Design the rail that steers packs round the inside of a conveyor's 90° bend to the right. Offsets are from the belt's centre line (radius 825 mm) toward the curve's centre, heights from the deck.

- Pack guiding face at 144 in the curve; the rail before it has its face at 154.6. Packs must not catch where they enter.
- The neighbouring rails end 117 from the arc.
- A belt track lies below the face, out to 161.8 and up to 22.
- Six steel tabs, at 172.3 to 175, offer a seat at 15. Beside them stand posts, 20 along the belt and 10 thick, centred at 167.3 and 45 high. They are at 17.25, 35.75, 54.25 and 72.75° and 50 outside each end of the arc.
- Cleaners lift it off daily without tools.
- A jammed pack pushes with 200 N.
- Food contact, 5 to 40 °C in use. 60 a year.

The rail has to slide against packs, survive soaking and be light to lift, so it is UHMW-PE, about 2.7 kg. It is routed from a blank nested with others in plate.

It stands on the tabs, from 15 to 85 mm high, and its own weight holds it down. Six blind pockets drop 30 mm over the posts, which take the side push with no fastener. The pockets are 11.5 mm wide for the 10 mm posts and longer than them, so the plastic can grow along the curve.

A rebate up to 22.5 mm above the deck and out to 163 mm clears the belt track. At the entry, the face starts at 156 mm, 1.4 mm behind the previous rail, and closes to 144 over 90 mm, so no edge faces the packs. The rail ends 113 mm from the arc, leaving 4 mm to each neighbour. Its top edges are rounded by 3 mm.

CAD program (CadQuery, mm):

```python
"""Curve rail inner.

The origin is the curve's centre, at deck height. The belt comes in along +x and turns right.
At a station, y points away from the curve's centre, so the brief's offsets are negative here.
"""

import math

import cadquery as cq

CURVE_R = 825  # belt centre line; its inner edge is at 2.2 belt widths
CURVE_ANGLE = 90
CURVE_LEAD = 105  # straight at each end of the curve section
HALF_W = 175  # centre line to the outer face of a side
BELT_T = 13
SHEET_T = 2.7
SPACER_D = 20
SPACER_LEN = 2 * (HALF_W - SHEET_T)
SPACER_ZS = (-25, -60)
CURVE_SPACERS = [CURVE_ANGLE / 2 + k * 18.5 for k in (-1.5, -0.5, 0.5, 1.5)]
LEAD_X = 50  # tab and post in each lead of the curve
CURVE_POST_W = 20
CURVE_POST_T = 10
CURVE_POST_H = 60
CURVE_POST_Y = (SPACER_LEN - CURVE_POST_T) / 2
TRACK_LEAD = CURVE_LEAD + 8  # the carry tracks close the gap under the curve's rails from end to end
TRACK_PLAY = 0.5
LIP_Y, LIP_T = 144, 7  # the tracks' lips hold down 8 of each edge of the belt
FLARE_LEN, FLARE_Y = 90, 156  # a track's wall and lip start 1.4 behind the straight rail's face, and so does the curve's rail
BELT_ROOM = BELT_T + 2
TRACK_TOP = BELT_ROOM + LIP_T
RAIL_OUT = 180
RAIL_EDGE_R = 3
CURVE_RAIL_H = 70
CURVE_RAIL_CORNER_R = 8
LIP_REBATE_Y, LIP_REBATE_Z = 163, TRACK_TOP + TRACK_PLAY
CURVE_RAIL_LEAD = TRACK_LEAD
CURVE_SLOT_RUN, CURVE_SLOT_W = CURVE_POST_W + 6, CURVE_POST_T + 1.5
CURVE_SLOT_TOP = SPACER_ZS[0] + SPACER_D / 2 + CURVE_POST_H + 2
NEAR = -1


def station(angle, run=0, y=0):
    """The plan position at a station, run along the belt and y out from its centre line."""
    a = math.radians(angle)
    r = CURVE_R + y
    return (run * math.cos(a) + r * math.sin(a), r * math.cos(a) - run * math.sin(a))


def radial(angle, run=0, y=0):
    """The side view at a station; its x points along the carry run."""
    a = math.radians(angle)
    return cq.Plane(
        origin=(*station(angle, run, y), 0),
        xDir=(math.cos(a), -math.sin(a), 0),
        normal=(-math.sin(a), -math.cos(a), 0),
    )


def curve_plan(side, face, back, lead, z=0, flare=()):
    """The plan of a piece that lies between face and back round the curve; flare gives the corners of its face in the entry lead, from the end inwards."""
    face_y, back_y = side * face, side * back
    entry = [(lead, back), *(flare or [(lead, face)])]
    return (
        cq.Workplane("XY", origin=(0, 0, z))
        .moveTo(*station(0, 0, face_y))
        .threePointArc(station(CURVE_ANGLE / 2, 0, face_y), station(CURVE_ANGLE, 0, face_y))
        .lineTo(*station(CURVE_ANGLE, lead, face_y))
        .lineTo(*station(CURVE_ANGLE, lead, back_y))
        .lineTo(*station(CURVE_ANGLE, 0, back_y))
        .threePointArc(station(CURVE_ANGLE / 2, 0, back_y), station(0, 0, back_y))
        .polyline([station(0, -run, side * y) for run, y in entry], includeCurrent=True)
        .close()
    )


LEAD_STATIONS = [(0, -LEAD_X), (CURVE_ANGLE, LEAD_X)]
UPPER_STATIONS = [LEAD_STATIONS[0], *((a, 0) for a in CURVE_SPACERS), LEAD_STATIONS[1]]
CURVE_ENDS = ((0, -1), (CURVE_ANGLE, 1))  # the angle of each end, and the way out of the curve

side = NEAR

top, corner, width = BELT_ROOM + CURVE_RAIL_H, CURVE_RAIL_CORNER_R, RAIL_OUT - LIP_Y
rail = (
    curve_plan(
        side, LIP_Y, RAIL_OUT, CURVE_RAIL_LEAD, z=BELT_ROOM,
        flare=[(CURVE_RAIL_LEAD, FLARE_Y), (CURVE_RAIL_LEAD - FLARE_LEN, LIP_Y)],
    )
    .extrude(CURVE_RAIL_H)
    .faces(">Z")
    .edges("not <X")  # all but the flared end
    .fillet(RAIL_EDGE_R)
)

for angle, way in CURVE_ENDS:  # rounded top corners
    mid = corner * math.sqrt(0.5)
    rail = rail.cut(
        cq.Workplane(radial(angle, way * (CURVE_RAIL_LEAD - corner), side * LIP_REBATE_Y))
        .moveTo(0, top)
        .threePointArc((way * mid, top - corner + mid), (way * corner, top - corner))
        .lineTo(way * 2 * corner, top - corner)
        .lineTo(way * 2 * corner, top + corner)
        .lineTo(0, top + corner)
        .close()
        .extrude(width, both=True)
    )

# over the track's lip
rail = rail.cut(curve_plan(side, -LIP_REBATE_Y, LIP_REBATE_Y, CURVE_RAIL_LEAD).extrude(LIP_REBATE_Z))

for a, run in UPPER_STATIONS:  # pockets for the posts
    rail = rail.cut(
        cq.Workplane("XY")
        .moveTo(*station(a, run, side * CURVE_POST_Y))
        .slot2D(CURVE_SLOT_RUN + CURVE_SLOT_W, CURVE_SLOT_W, -a)
        .extrude(CURVE_SLOT_TOP)
    )

result = rail
```
